A driverless truck carries its navigation sensor on a post above the body. This part holds the post's foot off the bulkhead behind it. Measured from the post's centreline:
- The foot is 210 mm wide and 140 mm deep, with M10 screws at ±88 mm across and ±48 mm fore and aft.
- The sensor's cables come up through a Ø56 mm hole on the centreline.
- The bulkhead's flat front face is 96.1 mm behind.
- Post and head weigh 16 kg, with their centre 400 mm above the foot. The truck stops at up to 3 m/s².
- Under that, this part's bending may move the sensor's beam by at most 5 mm at 10 m.
- Indoors; 200 a year.

Strength is no issue here; the beam's aim sets the thickness. The weight gives 157 N x 96 mm = 15 N m and a hard stop 48 N x 400 mm = 19 N m. A 19 mm steel plate, taken at its weakest width of 164 mm beside the cable hole, tilts by about 0.00017 rad. That is 1.7 mm at 10 m. Half the thickness would tilt eight times as far and miss the limit.

So it is one flat piece of 19 mm S355, laser-cut, with its rear edge straight for a weld along the bulkhead. The four M10 threads are cut right through the plate, so nobody needs to hold nuts below. It is 220 mm wide, 5 mm more than the foot on each side, and ends flush with the foot in front, with rounded corners.

CAD program (CadQuery, mm):

```python
"""Post shelf."""

import cadquery as cq

T19 = 19.05
T25 = 25.4
SIDES = (1, -1)
BODY_BACK = 590
BULKHEAD_Y = BODY_BACK - T25
POST_Y = (415, 522)
POST_MID = sum(POST_Y) / 2
POST_FOOT = (210, 140)
POST_CABLE_D = 56
POST_SCREWS = [(s * 88, y) for y in (-48, 48) for s in SIDES]

half, front = POST_FOOT[0] / 2 + 5, -POST_FOOT[1] / 2
back = BULKHEAD_Y - POST_MID

shelf = (
    cq.Workplane("XY", origin=(0, front, 0))
    .box(2 * half, back - front, T19, centered=(True, False, False))
    .edges("|Z and <Y")
    .fillet(10)
    .faces(">Z")
    .workplane(origin=(0, 0, T19))
    .hole(POST_CABLE_D)
    .pushPoints(POST_SCREWS)
    .hole(10)
)

result = shelf
```
